A cable reel carries a control case whose lid folds down to become the operator's desk. This part holds the open lid.

Datum: midway between the two points where it joins the frame; x forward, z up.

- Frame: two 19 mm steel tubes, 250 mm apart between centres. At the joints they lean 38° back from vertical, in a bend of 50 mm centre radius.
- Lid hinge axis: x = −3 mm, z = 60 mm. The lid is 281 mm long from the hinge, and its outer face lies 26 mm from the hinge axis.
- The open lid should lie within 10° of level.
- Load: 100 N down on the lid's front edge, which puts about 200 N on this part.
- Outdoors, wet, bare hands nearby.
- 300 a year.

A U of 19 × 1.5 mm tube does this in one piece. Two legs rise forward at 17°, and the cross bar's centre lies 144 mm ahead of the joints and 44 mm above them. The lid then comes to rest about 8° from level, supported near the middle of its length.

With 200 N on the bar, each leg bends with 100 N × 144 mm = 14.4 N m at its root. The tube's section modulus is 335 mm³, so the stress is 43 MPa, well under the 235 MPa of S235.

Both corners are bent to 50 mm on the centre line, so there are no sharp ends toward the operator. Each leg's end is coped with a 19.2 mm hole saw at the frame tube's angle. The frame tube's bend curves away from the cope by up to 1.7 mm, at the leg's underside. That is more than the tube's wall, so the fillet weld there is made 1.7 mm larger to fill it, and the loop is painted after that.

The part in FreeCAD (millimetres):

```python
"""Front loop, drawn where it stands on the reel, with z = 0 on the floor: the brief's datum is at x = 39.3, z = 581.6."""

import math
import FreeCAD as App
import Part
from FreeCAD import Vector

TUBE, TUBE_WALL = 19, 1.5
COPE = TUBE + 0.2  # hole saw for the fishmouths
SIDE = 125  # each side frame from the middle
KNEE_Z, KNEE_ANGLE, NECK_R = 437, 26, 50
TILT = 5  # the case, and the frame's rail under it, lean back
CRADLE_Z = 601  # height of that rail at x = 0
LOOP_ROOT, LOOP_RISE, LOOP_X, LOOP_R = 38, 17, 183, 50


def sin(a):
    return math.sin(math.radians(a))


def cos(a):
    return math.cos(math.radians(a))


def tan(a):
    return math.tan(math.radians(a))


NECK_X = (CRADLE_Z - KNEE_Z) / (1 / tan(KNEE_ANGLE) - tan(TILT))
NECK_Z = CRADLE_Z + NECK_X * tan(TILT)
NECK_BACK = NECK_R * tan((90 + KNEE_ANGLE + TILT) / 2)
NECK_AT = (NECK_X - NECK_BACK * sin(KNEE_ANGLE) - NECK_R * cos(KNEE_ANGLE), NECK_Z - NECK_BACK * cos(KNEE_ANGLE) + NECK_R * sin(KNEE_ANGLE))
LOOP_START = (NECK_AT[0] + NECK_R * cos(LOOP_ROOT), NECK_AT[1] + NECK_R * sin(LOOP_ROOT))
LOOP_Z = LOOP_START[1] + (LOOP_X - LOOP_START[0]) * tan(LOOP_RISE)


def bent_tube(line, start, direction):
    """Sweeps the frame's tube along a centre line."""
    outer, inner = [
        line.makePipeShell([Part.Wire(Part.makeCircle(r, start, direction))], True, False)
        for r in (TUBE / 2, TUBE / 2 - TUBE_WALL)
    ]
    return outer.cut(inner)


def coped(shape, copes):
    """Fishmouths: (place, direction, diameter) of the tubes that are met."""
    for at, along, d in copes:
        shape = shape.cut(Part.makeCylinder(d / 2, 3 * TUBE, at - along * (1.5 * TUBE), along))
    return shape


def loop_line():
    x, z = LOOP_START
    rise = Vector(cos(LOOP_RISE), 0, sin(LOOP_RISE))
    ends, bends = [], []
    for s in (-1, 1):
        corner = Vector(LOOP_X, s * SIDE, LOOP_Z)
        inward = Vector(0, -s, 0)
        leg = corner - rise * LOOP_R
        front = corner + inward * LOOP_R
        middle = corner + (inward - rise) * (LOOP_R * (1 - sin(45)))
        ends.append(Vector(x, s * SIDE, z))
        bends.append((leg, middle, front))
    (leg_1, middle_1, front_1), (leg_2, middle_2, front_2) = bends
    return Part.Wire([
        Part.LineSegment(ends[0], leg_1).toShape(),
        Part.Arc(leg_1, middle_1, front_1).toShape(),
        Part.LineSegment(front_1, front_2).toShape(),
        Part.Arc(front_2, middle_2, leg_2).toShape(),
        Part.LineSegment(leg_2, ends[1]).toShape(),
    ])


LOOP_COPES = [(Vector(LOOP_START[0], s * SIDE, LOOP_START[1]), Vector(sin(LOOP_ROOT), 0, -cos(LOOP_ROOT)), COPE) for s in (-1, 1)]

tube = bent_tube(loop_line(), Vector(LOOP_START[0], -SIDE, LOOP_START[1]), Vector(cos(LOOP_RISE), 0, sin(LOOP_RISE)))
tube = coped(tube, LOOP_COPES)

result = tube.removeSplitter()
Part.show(result)
```
